Meter and battery signals enter a wall-hung outdoor inverter (IP65, -20 to 50 °C) by a plug in its 2 mm bottom wall, and this part is the sealed, flame-resistant recess behind that wall; 100,000 are needed a year. From the wall's inner face and the centre of its 35 x 19 mm opening (3 mm corners), two 2.6 mm holes for 2.2 x 9.5 mm tapping screws lie 23.3 mm to either side, a 2 mm foam gasket is to be squeezed to 1.2 mm, and the plug's latches need 1.2 mm of room behind the opening's edge. A 16-pole contact block, 29.9 x 10.9 mm, is bonded in from inside with its 33 x 14 mm collar 18.2 mm from the wall, and a rubber cap of 35.5 x 19.5 mm reaches 7 mm in until a plug is fitted.

Only two fixing points squeeze the gasket, so the flange has to stay flat between them. I mould the part in glass-filled PA6, which is stiff, in a V0 grade that resists flame near the contacts. The flange is 56 x 29 x 3 mm, and the well's 2.2 mm walls stiffen it.

At each screw a foot stands 1.2 mm proud and stops on the wall, so the foam ends at 1.2 mm however hard the screw is driven. The screw holes are blind, with 1.5 mm of plastic over their ends: water creeping along a thread stays out of the case.

A rebate 1.2 mm deep and 1.2 mm wide surrounds the mouth. The plug's latches hook behind the metal wall there, so the moulding needs no undercut and no slide. The well is 14 mm deep. Its 3 mm floor has a 30 x 11 mm window, which leaves the block 0.05 mm a side for adhesive, and the block's collar rests on the floor's back.

The model, in CadQuery:

```python
"""Signal socket. z = 0 is the flange's face on the gasket, 1.2 from the wall's inner face; z runs into the case."""

from math import radians, tan
import cadquery as cq

DRAFT, PIN_DRAFT = 0.5, 0.6  # of mouldings: walls, and cores and round faces
ROOT_R = 0.6  # inside corners of mouldings
GASKET_GAP = 1.2
PILOT = {2.2: 1.7, 2.9: 2.3, 3: 2.5, 4: 3.3}  # tap drills and pilot holes
HOLE_PLAY = 0.3
SIGNAL_FOOT_D = 4.4
SIGNAL_SCREWS = [(-23.3, 0), (23.3, 0)]
SIGNAL_WELL, SIGNAL_WELL_L, SIGNAL_FLANGE, SIGNAL_HEADER = (35, 19, 3), 14, (56, 29, 6), (30, 11, 12)
SOCKET_WALL = 2.2
SOCKET_FLANGE_T = 3
CAP_L = 9
REBATE = 1.2  # at the signal well's mouth: a plug's latches catch there behind the case's metal wall


def lean(height, angle=DRAFT):
    """How far a drafted wall leans over its height."""
    return height * tan(radians(angle))


def grown(rounded, by):
    """Width, height and corner radius of a rounded rectangle, larger all round."""
    return rounded[0] + 2 * by, rounded[1] + 2 * by, max(rounded[2] + by, 0.5)


def rounded_block(rounded, height, taper=0):
    """A rounded rectangle, extruded upward from the ground plane."""
    width, depth, radius = rounded
    outline = cq.Sketch().rect(width, depth).vertices().fillet(radius)
    return cq.Workplane("XY").placeSketch(outline).extrude(height, taper=taper)


floor = SIGNAL_WELL_L + SOCKET_FLANGE_T
tub = grown(SIGNAL_WELL, SOCKET_WALL)

socket = (
    rounded_block(SIGNAL_FLANGE, SOCKET_FLANGE_T)
    .union(rounded_block(tub, floor, DRAFT))
    # the tub's foot on the flange
    .edges(
        cq.selectors.BoxSelector(
            (-tub[0] / 2 - 0.5, -tub[1] / 2 - 0.5, SOCKET_FLANGE_T - 0.1),
            (tub[0] / 2 + 0.5, tub[1] / 2 + 0.5, SOCKET_FLANGE_T + 0.1),
            boundingbox=True,
        )
    )
    .fillet(ROOT_R)
)

caps = cq.Workplane("XY").pushPoints(SIGNAL_SCREWS).circle(2.4).extrude(CAP_L, taper=DRAFT)
socket = socket.union(caps)

well = rounded_block(SIGNAL_WELL, SIGNAL_WELL_L, DRAFT).faces(">Z").edges().fillet(2 * ROOT_R)
rebate = rounded_block(grown(SIGNAL_WELL, REBATE), REBATE).faces(">Z").edges().fillet(ROOT_R)
header = cq.Workplane("XY").rect(*SIGNAL_HEADER[:2]).extrude(floor)
socket = socket.cut(well).cut(rebate).cut(header)

feet = cq.Workplane("XY").pushPoints(SIGNAL_SCREWS).circle(SIGNAL_FOOT_D / 2).extrude(-GASKET_GAP)
hole_depth = CAP_L - HOLE_PLAY
holes = (
    cq.Workplane("XY", origin=(0, 0, -GASKET_GAP))
    .pushPoints(SIGNAL_SCREWS)
    .circle(PILOT[2.2] / 2 + lean(hole_depth, PIN_DRAFT))
    .extrude(hole_depth, taper=PIN_DRAFT)
)
socket = socket.union(feet).cut(holes)

result = socket
```
